- Holds the motor of a spinning-disc spray nozzle and shields the disc's open top. Datum: the motor's lower face, z up.
- Motor: 33 mm across, 39 mm high, fixed from below by two M2.5 screws at ±10.5 mm. A 10 mm spindle leaves downward at the centre, through a 10 × 14 × 3 mm lip seal.
- A cap, 40 mm across, closes the top at z 36.5, and housing, motor and disc hang from it; its two screws stand at ±23 mm, square to the motor's screws.
- Disc: 90 mm across; its teeth reach up to z −13.5, and its hub to z −19.5. Liquid leaves at its rim.
- Up to 12,000 rpm and 0.15 N m.
- Wet with crop chemicals; knocked by crops.
- 1,600 a year.

This is one moulding with two jobs: a cup for the motor and a skirt over the disc. Glass-filled nylon, PA6-GF30, gives stiffness in thin walls, and 1,600 a year pay for a mould.

The cup is 40 mm outside with walls of about 2.5 mm, and tapers inside from 35.2 to 34.2 mm. That is draft for the core and clearance round the motor. The floor is 2.5 mm thick, with a 14 mm seat for the seal and two 2.9 mm screw holes.

From the floor the skirt spreads to 85 mm and ends 1 mm above the disc's teeth. It covers the disc but stops 2.5 mm short of its rim, so the liquid flies off freely.

Two 7 mm bosses beside the cup take the cap's self-tapping screws, each joined to the wall by a 3 mm web. Ribs ring the outside, and a hollow boss stands on the skirt. Because of the ribs, the mould's halves part sideways, and two cores draw along the axis.

The part in build123d (millimetres):

```python
"""Nozzle housing. The motor's lower face, the brief's datum, lies at z -229.5 here."""

from collections import namedtuple
from build123d import *

NOZZLE_D, NOZZLE_TOP, NOZZLE_FLOOR, NOZZLE_EAR, SHROUD_D, SHROUD_Z, NOZZLE_WALL = 40, -193, -232, 23, 85, -242, 2.5
SHROUD_BOSS = (27, 8, -222)  # radius at which it stands, diameter, top
SPINNER_SCREW = 10.5
SEAL_D = 14
PITCH = {2.5: 0.45, 3: 0.5, 4: 0.7, 5: 0.8, 6: 1, 8: 1.25, 20: 1}
CLEAR = {2.5: 2.9, 3: 3.4, 4: 4.5, 5: 5.5, 6: 6.6, 8: 9}
Z = Vector(0, 0, 1)
BOTH = (1, -1)
UP = (Align.CENTER, Align.CENTER, Align.MIN)
Drilled = namedtuple("Drilled", "at along d depth thread blind sink ream", defaults=(False, False, 0, False))


def facing(at, direction):
    return Plane(origin=at, z_dir=direction).location


def plain(at, along, d, depth, **more):
    return Drilled(Vector(at), Vector(along).normalized(), d, depth, **more)


def drill(holes):
    """Cuts holes in the part in hand. A blind thread has three pitches of core hole below it."""
    cutters = []
    for h in holes:
        plane = Plane(origin=h.at, z_dir=h.along)
        cutters.append(Solid.make_cylinder(h.d / 2, h.depth, plane))
        if h.blind:
            cutters.append(Solid.make_cylinder(round(h.d - PITCH[h.d], 1) / 2, h.depth + 3 * PITCH[h.d], plane))
        if h.sink:
            cutters.append(Solid.make_cone(h.sink / 2, 0, h.sink / 2, plane))
    add(cutters, mode=Mode.SUBTRACT)


def block(x, y, z, mode=Mode.ADD):
    """A box between two values on each axis."""
    with Locations((min(x), min(y), min(z))):
        Box(abs(x[1] - x[0]), abs(y[1] - y[0]), abs(z[1] - z[0]), align=Align.MIN, mode=mode)


def rod(at, along, d, length, d_end=None, mode=Mode.ADD):
    with Locations(facing(at, along)):
        if d_end is None:
            Cylinder(d / 2, length, align=UP, mode=mode)
        else:
            Cone(d / 2, d_end / 2, length, align=UP, mode=mode)


def outline(points, plane=Plane.XY, radius=0):
    with BuildSketch(plane) as sketch:
        with BuildLine():
            Polyline(*points, close=True)
        make_face()
        if radius:
            fillet(sketch.vertices(), radius)
    return Sketch([f if f.normal_at().dot(plane.z_dir) > 0 else -f for f in sketch.sketch.faces()])


def turned(points, mode=Mode.ADD):
    """Revolves a profile of (radius, z) about z. A third number rounds that corner."""
    profile = outline([p[:2] for p in points], Plane.XZ).face()
    for r, z, radius in (p for p in points if len(p) == 3):
        profile = profile.fillet_2d(radius, profile.vertices().sort_by_distance((r, 0, z))[:1])
    revolve(profile, Axis.Z, mode=mode)


SPINNER_Z = NOZZLE_FLOOR + NOZZLE_WALL

r, shroud = NOZZLE_D / 2, SHROUD_D / 2
ribs = [p for j in range(6) for p in ((r - 0.6, NOZZLE_TOP - 9 - 4 * j), (r + 0.4, NOZZLE_TOP - 11 - 4 * j))]
with BuildPart() as housing:
    turned([(r - 2.4, NOZZLE_TOP), (r, NOZZLE_TOP), *ribs, (r - 0.6, SPINNER_Z + 1, 1.5), (shroud - 3, SHROUD_Z + 7), (shroud, SHROUD_Z), (shroud - 2.5, SHROUD_Z), (shroud - 4.8, SHROUD_Z + 4.8),
            (r - 1, NOZZLE_FLOOR), (SEAL_D / 2, NOZZLE_FLOOR), (SEAL_D / 2, SPINNER_Z), (r - 2.9, SPINNER_Z, 1.2)])
    for s in BOTH:
        rod((s * NOZZLE_EAR, 0, NOZZLE_TOP), -Z, 7, 8)
        block((s * (r - 1.5), s * NOZZLE_EAR), (-1.5, 1.5), (NOZZLE_TOP - 8, NOZZLE_TOP))
        rod((s * NOZZLE_EAR, 0, NOZZLE_TOP), -Z, 2.3, 8, mode=Mode.SUBTRACT)
    x, d, top = SHROUD_BOSS
    rod((x, 0, NOZZLE_FLOOR - 1), Z, d, top - NOZZLE_FLOOR + 1, d - 0.4)
    rod((x, 0, SHROUD_Z), Z, d - 3.6, top - 2 - SHROUD_Z, d - 4.2, Mode.SUBTRACT)
    drill([plain((0, s * SPINNER_SCREW, NOZZLE_FLOOR), Z, CLEAR[2.5], NOZZLE_WALL) for s in BOTH])

result = housing.part
```
